This is the turning body between a welding robot's base and shoulder, 200 a year. Measure from the base axis, z up from the foot. A reducer seats at z 470 facing down (spigot 285, 24 M10 on 305), its motor at z 610 facing up (spigot 130, four M12 on 200). The level shoulder axis is at x 350, z 815: an equal reducer seat at y −65 facing −y, gears reaching 43 behind it at radius 124, and a motor face at y 75 (spigot 180, four M12 on 215).

Two 40 mm rubber stops meet the arm at −48.5° and 148.5°, radius 202, y −122. A dust band of inner radius 275 takes four M6 at z 437; a stop block takes two M16, 104 apart, and between them two 12 mm dowels, 40 apart, at x 199, z 499. Cable chains hang below z 497, each on two M8. Above them sit a junction box at x −265, z 530 (two M6, three 28 mm cable holes) and a conduit clamp at y −272, z 525 (two M6); five hoses and a signal cable rise through a 40 mm hole at radius 233, 150° round from x. A hose shelf takes two M8, 90 apart about x 10, at y −147, z 662. An 8 mm pin, seated at y −80, 174 from the shoulder axis at −16°, carries the notch that marks the arm's zero. Both gear rooms hold oil. Shoulder moment: 3,190 N·m steady, 7,800 peak.

Two oil-tight gear rooms on crossing axes, joined by a stiff neck, would take a lot of plate and weld, so I cast it. At 200 a year sand moulds fit, and ductile iron gives stiffness and sound threads. It lies on its side in the mould with three cores: one for the lower gear room, the motor well and the hollow under the dish, one for the shoulder's gear room, one for the hollow neck.

The shoulder ring grows to 182 in radius; at its face that leaves some 36 mm round the spigot bore for the M10 threads. Behind the seat the room is at least 139 in radius, so the gears turn 15 mm clear. Each motor stands on a 35 mm wall; its M12 threads are 24 deep and end blind, so no oil creeps along the screws. A wide dish of radius 325 covers the chains, and a skirt under it carries the dust band. Blocks cast onto the ring back up the rubber stops. The machined cast faces carry 3 mm of stock, and the reducer and motor seats are bored to fit.

The model, in CadQuery:

```python
"""Column."""

import math

import cadquery as cq


def cos(angle):
    return math.cos(math.radians(angle))


def sin(angle):
    return math.sin(math.radians(angle))


def every(count, first=0):
    return [first + 360 * k / count for k in range(count)]


SHOULDER_X, SHOULDER_Z = 350, 815
POSE = {"A1": 5, "A2": -129}
TRAVEL = {"A2": (-135, 35)}
STOCK = 3  # on cast faces that are machined
GROOVE_W = 2.6
GROOVE_H = 1.6
LEAD_IN = 0.6
PITCH = {5: 0.8, 6: 1, 8: 1.25, 10: 1.5, 12: 1.75, 16: 2}
PLUG_PITCH = 1.5
BAND_R = 277
DRUM_T = 2
DRUM_SCREW_Z = 437
DRUM_TURN = 13
CHAIN_R = 224
CHAINS = {"Motor chain": (1, 207), "Media chain": (-1, 120)}  # sense; angle of the moving end at A1 = 0
STOP_BLOCK_X = 184
STOP_BLOCK_T = 30
MEDIA_D = 40
MEDIA_ANGLE = 150
DISH_R, DISH_Z, SKIRT_Z = 325, 497, 425
SEAT_1_Z, SEAT_2_Y, MOTOR_GAP = 470, -65, 140  # the reducers' seats, and from there to the motor's flange
RING_R, WELL_W = 182, 216
MOTOR_WALL = 35  # between a motor and its gear room; the motor's threads end blind in it
COLLAR = [(505, -225, 235, -205, 205, 2.2, 0), (545, -192, 215, -167, 167, 2.6, 0), (600, -170, 205, -148, 148, 3.2, 0), (680, -135, 195, -143, 143, 3.5, 0),
          (740, -90, 178, -140, 140, 3.5, 0), (780, -45, 150, -136, 136, 3.5, 0), (803, 5, 108, -114, 114, 3.5, 0)]
NECK = [(508, 60, 290, -150, 160, 2.3, 0), (550, 60, 305, -108, 120, 3, 0), (600, 60, 345, -76, 90, 4, 0), (655, 60, 400, -58, 70, 5, 0), (720, 60, 420, -56, 68, 5, 0),
        (820, 85, 400, -56, 68, 5, 0), (900, 160, 380, -54, 66, 4, 0), (960, 260, 370, -48, 58, 4, 0)]
NECK_ROOM = [(535, 120, 275, -85, 95, 3, 0), (600, 115, 322, -56, 70, 4, 0), (655, 110, 375, -43, 55, 4, 0), (720, 110, 380, -42, 54, 4, 0), (800, 115, 360, -42, 54, 4, 0)]
SHELF_Z = 712
SHELF_Y = -147
JUNCTION_X, JUNCTION_Z = -265, 530
DISH_CLAMP_Y, DISH_CLAMP_Z = -272, 525
BUFFER_D, BUFFER_L, BUFFER_R, BUFFER_Y = 40, 36, 202, -122
GUSSET_Y, GUSSET_Z, GUSSET_DRAFT = -66, -214, 1.2  # under the shoulder ring
LUG_ANGLE, OVERRUN = 12, 1.5  # half the width of the link arm's stop lugs; travel past the software limit
GAUGE_2_R = 174
GAUGE_2_ANGLE = -16
NOTCH_SHANK = (8, 12)
CONDUIT_D = 50

MAIN_MOTOR = dict(side=170, spigot=130, circle=200, screw=12)  # axis 1
SHOULDER_MOTOR = dict(side=190, spigot=180, circle=215, screw=12)  # axis 2, on a flange IEC 60072 FF215
FLANGE_D, CASE_R, CASE_SCREW = 325, 152.5, 10  # of the reducers
SPIGOT_D = 285
SPIGOT_L = 30
PINS = 40
X, Y, Z = cq.Vector(1, 0, 0), cq.Vector(0, 1, 0), cq.Vector(0, 0, 1)


def shift(x, y, z=0):
    return cq.Location((x, y, z))


def turn(angle, axis=(0, 0, 1)):
    return cq.Location((0, 0, 0), axis, angle)


def spot(at, way, x=None):
    """A place whose z points along way."""
    return cq.Plane(at, x or (Y if abs(way.x) > 0.99 else X), way).location


def up(z):
    return shift(0, 0, z)


def ring(place, r, angles):
    return [place * shift(r * cos(a), r * sin(a)) for a in angles]


def grid(place, xs, ys):
    return [place * shift(x, y) for x in xs for y in ys]


FLIP = turn(180, (1, 0, 0))
XZ = spot((0, 0, 0), -Y)


def outline_of(corners):
    """A face through corners (u, v) or (u, v, radius)."""
    face = cq.Face.makeFromWires(cq.Wire.makePolygon([cq.Vector(*c[:2]) for c in corners], close=True))
    for corner in corners:
        if len(corner) > 2:
            at = cq.Vector(*corner[:2])
            nearest = min(face.Vertices(), key=lambda v: (v.Center() - at).Length)
            face = face.fillet2D(corner[2], [nearest])
    return face


def spun(corners):
    """The body that the section (r, z) sweeps about z."""
    return cq.Solid.revolve(outline_of(corners).moved(XZ), 360, cq.Vector(0, 0, 0), Z)


# Machined features, each going down from its place


def bored(places, d, depth, above=0):
    """Holes; above is metal that may stand above the place, and is cleared too."""
    tool = spun([(0, above), (d / 2, above), (d / 2, -depth), (0, -depth)])
    return [tool.moved(p) for p in places]


def reamed(places, d, depth):
    """Bores that fit, with a lead-in."""
    r = d / 2
    tool = spun([(0, 0), (r + LEAD_IN, 0), (r, -LEAD_IN), (r, -depth), (0, -depth)])
    return [tool.moved(p) for p in places]


def tapped(places, m, depth, pitch=None):
    pitch = pitch or PITCH[m]
    r, core, end = m / 2, m / 2 - pitch / 2, -depth - 2 * pitch
    tool = spun([(0, 0), (r, 0), (r, -depth), (core, -depth), (core, end), (0, end)])
    return [tool.moved(p) for p in places]


def sealed_seat(place, d, depth):
    """A seat with room for an O-ring at its mouth."""
    return bored([place], d + 2 * GROOVE_W, GROOVE_H) + reamed([place * up(-GROOVE_H)], d, depth - GROOVE_H)


def faced(places, d, above=STOCK + 1):
    return bored(places, d, 0, above)


def pocket(place, length, width, r, above=STOCK + 1):
    return [cq.Workplane("XY").rect(length, width).extrude(above).edges("|Z").fillet(r).val().moved(place)]


def drafted(place, corners, ahead, behind, angle):
    """A cast block that tapers both ways along y from the parting, in which its outline lies."""
    face = outline_of(corners).moved(place)
    return [cq.Solid.extrudeLinear(face, Y * -reach, angle) for reach in (ahead, -behind) if reach]


def section(x, y0, y1, z0, z1, n, mid, slope):
    """The outline across x of a flowing body. n: 2 an ellipse, 6 nearly square. Both halves lean in from the parting by slope."""
    y, half, edges = (y0 + y1) / 2, (y1 - y0) / 2, []
    for high in (z1 - mid, z0 - mid):
        lean = min(slope * abs(high), 0.6 * half)
        fine = []
        for k in range(401):
            t = k * math.pi / 400
            rise = abs(math.sin(t)) ** (2 / n) if 0 < k < 400 else 0
            fine.append(cq.Vector(x, y + (half - lean * rise) * math.copysign(abs(math.cos(t)) ** (2 / n), math.cos(t)), mid + high * rise))
        run = [0]
        for a, b in zip(fine, fine[1:]):
            run.append(run[-1] + (b - a).Length)
        points, i = [fine[0]], 0
        for k in range(1, 12):
            s = run[-1] * k / 12
            while run[i + 1] <= s:
                i += 1
            points.append(fine[i] + (fine[i + 1] - fine[i]) * ((s - run[i]) / (run[i + 1] - run[i])))
        points.append(fine[-1])
        ways = [cq.Vector(0, -lean, way * high).normalized() * (run[-1] / 12) for way in (1, -1)]
        edges.append(cq.Edge.makeSpline(points, ways, parameters=list(range(13)), scale=False))
    return cq.Wire.assembleEdges(edges)


def even(rows, count):
    """Rows at even steps, on curves that pass through the given ones and never overshoot them."""
    steps = [math.hypot(b[0] - a[0], max(abs(v - u) for u, v in zip(a[1:5], b[1:5]))) for a, b in zip(rows, rows[1:])]
    rates = [[(v - u) / h for u, v in zip(a, b)] for a, b, h in zip(rows, rows[1:], steps)]
    slopes = [rates[0], *([2 * p * q / (p + q) if p * q > 0 else 0 for p, q in zip(a, b)] for a, b in zip(rates, rates[1:])), rates[-1]]
    out = []
    for i in range(count):
        s, k = i * sum(steps) / (count - 1), 0
        while k < len(steps) - 1 and s > steps[k]:
            s, k = s - steps[k], k + 1
        t, h = s / steps[k], steps[k]
        out.append([(1 + 2 * t) * (1 - t) ** 2 * a + t * (1 - t) ** 2 * h * p + t * t * (3 - 2 * t) * b + t * t * (t - 1) * h * q
                    for a, b, p, q in zip(rows[k], rows[k + 1], slopes[k], slopes[k + 1])])
    return out


def flowing(rows, place, draft=1.5, count=20):
    """A smooth body along the place's x through rows (x, y0, y1, z0, z1, n, parting)."""
    rows = even(rows, count)
    near = [(rows[max(k - 1, 0)], rows[min(k + 1, len(rows) - 1)]) for k in range(len(rows))]
    steep = [min(math.hypot(1, max(abs(b[1] - a[1]), abs(b[2] - a[2])) / (b[0] - a[0])), 4) for a, b in near]
    return cq.Solid.makeLoft([section(*r, math.tan(math.radians(draft)) * s) for r, s in zip(rows, steep)]).moved(place)


def buffer_place(axis, angle, facing):
    """The seat of a buffer whose tip lies at that angle round a level axis and looks along (1) or against (-1) rising angles."""
    return axis * turn(-angle, (0, 1, 0)) * spot((BUFFER_R, BUFFER_Y, -facing * BUFFER_L), Z * facing)


def case_cuts(face):
    """What a main reducer's case is screwed to."""
    return (faced([face], FLANGE_D + 8, 20) + sealed_seat(face, SPIGOT_D, SPIGOT_L + 1)
            + tapped(ring(face, CASE_R, every(24)), CASE_SCREW, 2 * CASE_SCREW + 3))


def motor_cuts(face, side, spigot, circle, screw):
    return (pocket(face, side + 10, side + 10, 11) + sealed_seat(face, spigot, 8)
            + tapped(ring(face, circle / 2, every(4, 45)), screw, 2 * screw))


def clamp_screws(place, d):
    return grid(place, [0], (-d / 2 - 8, d / 2 + 8))


def driver_screws(name):
    """Where the driver of a chain's moving end is screwed to the dish from below."""
    sense, driven = CHAINS[name]
    foot = turn(driven) * shift(CHAIN_R, 0, DISH_Z) * turn(-90 * sense)
    return [p * FLIP for p in grid(foot, (-24, -48), [0])]


UPRIGHT = spot((0, 0, 0), Y, Z)
SHOULDER = shift(SHOULDER_X, 0, SHOULDER_Z)
SEAT_1 = up(SEAT_1_Z) * turn(-POSE["A1"]) * FLIP
SEAT_2 = SHOULDER * spot((0, SEAT_2_Y, 0), -Y) * turn(-POSE["A2"] % (360 / PINS))
MOTOR_1 = up(SEAT_1_Z + MOTOR_GAP) * turn(90)
MOTOR_2 = SHOULDER * spot((0, SEAT_2_Y + MOTOR_GAP, 0), Y, -X)
BUFFERS_2 = [buffer_place(SHOULDER, -TRAVEL["A2"][1] - LUG_ANGLE - OVERRUN, 1), buffer_place(SHOULDER, -TRAVEL["A2"][0] + LUG_ANGLE + OVERRUN, -1)]
DRUM_SCREWS = [turn(a) * spot((BAND_R - DRUM_T, 0, DRUM_SCREW_Z), X) for a in every(4, DRUM_TURN)]
SHELF_PAD = spot((10, SHELF_Y, SHELF_Z - 50), -Y)
JUNCTION = shift(JUNCTION_X, 0, JUNCTION_Z)
HARNESS_HOLES, HARNESS_HOLE_D = grid(JUNCTION, [32], (34, 0, -34)), 28
MEDIA_HOLE = turn(MEDIA_ANGLE) * shift(CHAIN_R + 9, 0, DISH_Z)
STOP_BLOCK = spot((STOP_BLOCK_X, 0, DISH_Z + 2), X)  # its y runs upward
STOP_BLOCK_SEAT = STOP_BLOCK * spot((0, 0, STOP_BLOCK_T / 2), -Y)
STOP_BLOCK_SCREWS, STOP_BLOCK_PINS = (grid(STOP_BLOCK_SEAT, (-x, x), [0]) for x in (52, 20))
DISH_CLAMP = shift(0, DISH_CLAMP_Y, DISH_CLAMP_Z)
COLUMN_PLUGS = grid(MOTOR_2, [0], (-145, 145)) + [spot((0, 153, 560), Y)]
NOTCH_2 = SHOULDER * turn(-GAUGE_2_ANGLE, (0, 1, 0)) * spot((GAUGE_2_R, -80, 0), -Y)  # the seat of the notch pin
RING_THREAD = SHOULDER * turn(-31, (0, 1, 0)) * spot((173, SEAT_2_Y - STOCK, 0), -Y)
COLUMN_GATE = SHOULDER * spot((194, -35, -12), X)
COLUMN_CUTS = (case_cuts(SEAT_1) + case_cuts(SEAT_2) + motor_cuts(MOTOR_1, **MAIN_MOTOR) + motor_cuts(MOTOR_2, **SHOULDER_MOTOR)
               + faced(BUFFERS_2, BUFFER_D + 4, above=8) + tapped(BUFFERS_2, 8, 18)
               + pocket(SHELF_PAD, 190, 80, 11) + tapped(grid(SHELF_PAD, (-45, 45), [0]), 8, 16)
               + pocket(JUNCTION * shift(-4, 0), 114, 146, 11) + pocket(DISH_CLAMP, 56, 100, 11, above=7)
               + bored([p * up(-40) * FLIP for p in HARNESS_HOLES], HARNESS_HOLE_D, 41)
               + tapped([p * up(DISH_Z - JUNCTION_Z) * FLIP for p in grid(JUNCTION, [-38], (-50, 50))], 6, 40)
               + tapped([p * up(DISH_Z - DISH_CLAMP_Z) * FLIP for p in clamp_screws(DISH_CLAMP, CONDUIT_D)], 6, 37)
               + faced(COLUMN_PLUGS, 26, above=16) + tapped(COLUMN_PLUGS, 16, MOTOR_WALL + 5, PLUG_PITCH) + pocket(COLUMN_GATE, 130, 120, 11)
               + faced([NOTCH_2], 24) + reamed([NOTCH_2], NOTCH_SHANK[0], NOTCH_SHANK[1] + 1) + tapped([RING_THREAD], 5, 10)
               + bored([MEDIA_HOLE * up(-2) * FLIP], MEDIA_D, 32) + tapped([p for name in CHAINS for p in driver_screws(name)], 8, 14)
               + pocket(STOP_BLOCK_SEAT, 160, STOP_BLOCK_T + 4, 11) + tapped(STOP_BLOCK_SCREWS, 16, 23) + reamed(STOP_BLOCK_PINS, 12, 16))
GUSSET_SCREW = SHOULDER * shift(22, 0, GUSSET_Z) * turn(-GUSSET_DRAFT, (1, 0, 0)) * shift(0, GUSSET_Y + 14) * FLIP
SKIRT_CUTS = tapped(DRUM_SCREWS, 6, 19) + tapped([GUSSET_SCREW], 10, 14) + tapped([SHOULDER * spot((18, GUSSET_Y, GUSSET_Z + 12), -Y)], 5, 6)


def stop_ear(place, inward, outward, thick):
    """The outline, at the parting, of the block behind a buffer's seat."""
    corners = [(place * shift(u, 0, v)).toTuple()[0] for u, v in ((-inward, 7), (outward, 7), (outward, -thick), (-inward, -thick - 15))]
    return [(x, z, 9) for x, _, z in corners]


def column_outside():
    skirt = BAND_R - DRUM_T
    room = spun([(0, -4), (170, -4), (176, 150), (0, 150)]).moved(SEAT_2)  # room for reducer 2
    dish = spun([(0, SEAT_1_Z - STOCK), (172, SEAT_1_Z - STOCK), (176, DISH_Z, 6), (skirt - 18, DISH_Z, 6), (skirt - 16, SKIRT_Z), (skirt, SKIRT_Z), (skirt, DISH_Z),
                 (DISH_R, DISH_Z), (DISH_R, DISH_Z + 8, 4), (150, DISH_Z + 34), (0, DISH_Z + 34)])  # dish and skirt
    shoulder = spun([(0, STOCK), (RING_R - 2, STOCK, 8), (RING_R, SEAT_2_Y), (RING_R - 3, -MOTOR_GAP - STOCK, 16), (0, -MOTOR_GAP - STOCK)]).moved(SEAT_2)  # shoulder ring
    body = cq.Workplane(obj=flowing(COLLAR, UPRIGHT)).union(flowing(NECK, UPRIGHT)).cut(room).union(dish).union(shoulder)

    blocks = []
    for place in BUFFERS_2:
        blocks += drafted(XZ, stop_ear(place, 34, 24, 26), 144, 12, 1.2)
    blocks += drafted(SHOULDER * XZ, [(150, -62, 4), (184, -62, 6), (197, -34, 14), (197, 12, 14), (167, 56, 3), (162, 0)], 80 + STOCK, 12, 1.1)  # carries the notch pin
    blocks += drafted(SHOULDER * XZ, [(-40, GUSSET_Z, 4), (64, GUSSET_Z, 14), (92, -150, 4), (-40, -170, 4)], -GUSSET_Y, 12, GUSSET_DRAFT)
    blocks += drafted(SHELF_PAD * up(-30), [(-72, -26, 14), (72, -26, 14), (72, 26, 14), (-72, 26, 14)], 30 + STOCK, 0, 5)
    for x, half, top, y, reach in ((JUNCTION_X + 8, 58, JUNCTION_Z + STOCK, 0, (65, 65)), (0, 20, DISH_CLAMP_Z + 2 * STOCK, -150, (165, 0))):  # level pads on the dish
        blocks += drafted(shift(0, y) * XZ, [(x - half, DISH_Z + 1), (x + half, DISH_Z + 1), (x + half, top), (x - half, top)], *reach, 1.1)
    for block in blocks:
        body = body.union(block)
    return body


def column_rooms():
    """The gear rooms, the motor's well and the hollow neck, each running on to the outside."""
    mouth, bore = SPIGOT_D / 2 - STOCK, MAIN_MOTOR["spigot"] / 2 - STOCK
    gears = spun([(0, 60), (mouth, 60), (mouth, -34), (128, -50, 10), (124, -MOTOR_GAP + MOTOR_WALL, 12), (bore, -MOTOR_GAP + MOTOR_WALL),
                  (bore, -MOTOR_GAP - 20), (0, -MOTOR_GAP - 20)]).moved(SEAT_1)
    upright = (
        cq.Workplane("XY", origin=(-45, 0, SEAT_1_Z + MOTOR_GAP + STOCK))
        .rect(WELL_W + 90, WELL_W)
        .extrude(290)
        .edges("|Z")
        .fillet(30)
        .union(gears)
    )
    bore = SHOULDER_MOTOR["spigot"] / 2 - STOCK
    level = spun([(0, 50), (mouth - 2, 50), (mouth, STOCK), (mouth, -36), (RING_R - 18, -46, 6), (RING_R - 18, -MOTOR_GAP + MOTOR_WALL, 12), (bore, -MOTOR_GAP + MOTOR_WALL),
                  (bore, -MOTOR_GAP - STOCK), (bore - 2, -MOTOR_GAP - 45), (0, -MOTOR_GAP - 45)]).moved(SEAT_2)
    neck = (
        cq.Workplane(obj=flowing(NECK_ROOM, UPRIGHT))
        .cut(spun([(0, -200), (RING_R - 3, -200), (RING_R - 3, 100), (0, 100)]).moved(SEAT_2))
        .cut(spun([(0, 500), (146, 500), (144, 620), (124, 640), (124, 900), (0, 900)]))
        .union(cq.Workplane("YZ", origin=(250, 0, 575)).ellipse(38, 22).extrude(140))
    )
    return [upright.val(), level, neck.val()]


column = column_outside().val().cut(*column_rooms()).clean()
column = column.cut(*COLUMN_CUTS, *SKIRT_CUTS).clean()

result = cq.Workplane(obj=column)
```
